A hood keeps spray off a drone's power board. Its right end is open for the leads, and this part closes that opening round them.

Measure from the middle of the opening's foot, sideways (s) and up (u), in mm.

- Opening: a groove 4 deep runs round its sides and top; it is 6.4 wide at the foot and narrows to 5.2 at the top. Over the groove's floor it is 80 wide at the foot and 60.7 high, both sides leaning in by 3 degrees. The foot stands on a soft gasket.
- Six arm leads of 5 diameter: at s 1 and s 26, each at u 34.7, 41.7 and 48.7.
- Three thin leads at s -29: 3.5 diameter at u 23.7, and 3 diameter at u 29.7 and 35.7.
- Plugs are fitted after the leads are in place.
- Mist of water and crop chemicals; the leads tug lightly as the arms fold.
- Needed: 500 a year.

Nine round leads have to be sealed in one flat opening. A soft sheet does this without a moulding tool: 5 mm EPDM, cut by water jet. A steel-rule die would pinch the holes and the webs between them, which are all narrower than the sheet is thick.

The outline is 0.5 mm larger than the groove's floor at each side and at the top, so the hood squeezes it as it goes down. At 5 mm it slips into the groove, with 0.2 mm to spare at the narrow top, which holds it upright. Ordinary sheet may come out 0.5 mm thicker; the top then nips it by 5.5 - 5.2 = 0.3 mm, and it must be pressed in by hand, which soft rubber allows.

Every lead has its own closed hole, 0.2 mm smaller than the lead: 4.8, 3.3 and 2.8 mm. Slits would make fitting easier but leave a path for liquid. Since the plugs go on later, the leads can be threaded through. The thinnest web, between two arm leads, is 7 - 4.8 = 2.2 mm. The upper corners are rounded by 1.5 mm.

The part in CadQuery (millimetres):

```python
"""Right lead seal. x runs along s and y along u; the middle of the foot lies at x = -167, y = 330.3."""

import math

import cadquery as cq

PLATE_T = 3
Z_DECK = 326
Z_RAIL = Z_DECK + PLATE_T
POWER_AT = (0, -167)
PUMP_WINDOW = (92, -196)
ARM_LOOM_Z = 372
LOOM_D = 5
BATTERY_PADS = [(16, 26), (36, 26)]
HOOD_SIZE = (140, 84)
HOOD_TOP = 393
HOOD_WALL = 2
HOOD_LEAN = 3
HOOD_GASKET = (2, 1.3)
HOOD_Z = Z_RAIL + HOOD_GASKET[1]
SEAL_T = 5
SEAL_GRIP = 0.5
SEAL_PITCH = 7
REAR_ENTRY = POWER_AT[1] + BATTERY_PADS[0][1]
FRONT_ENTRY = -166
SMALL_LEADS = {"pump": (354, 3.5), "meter": (360, 3), "float": (366, 3)}  # y of the lead, diameter
leads = [(PUMP_WINDOW[1], z, d) for z, d in SMALL_LEADS.values()]

half, top = HOOD_SIZE[1] / 2 - HOOD_WALL + SEAL_GRIP, HOOD_TOP - HOOD_WALL + SEAL_GRIP
arms = [(y, ARM_LOOM_Z + k * SEAL_PITCH, LOOM_D) for y in (REAR_ENTRY, FRONT_ENTRY) for k in (-1, 0, 1)]
top_half = half - (top - HOOD_Z) * math.tan(math.radians(HOOD_LEAN))

part = (
    cq.Workplane("XY")
    .polyline([
        (POWER_AT[1] - half, HOOD_Z),
        (POWER_AT[1] + half, HOOD_Z),
        (POWER_AT[1] + top_half, top),
        (POWER_AT[1] - top_half, top),
    ])
    .close()
    .extrude(SEAL_T)
    .edges("|Z").edges(">Y")
    .fillet(1.5)
)
for y, z, d in (*arms, *leads):
    part = part.cut(cq.Workplane("XY").center(y, z).circle(d / 2 - 0.1).extrude(SEAL_T))

result = part
```
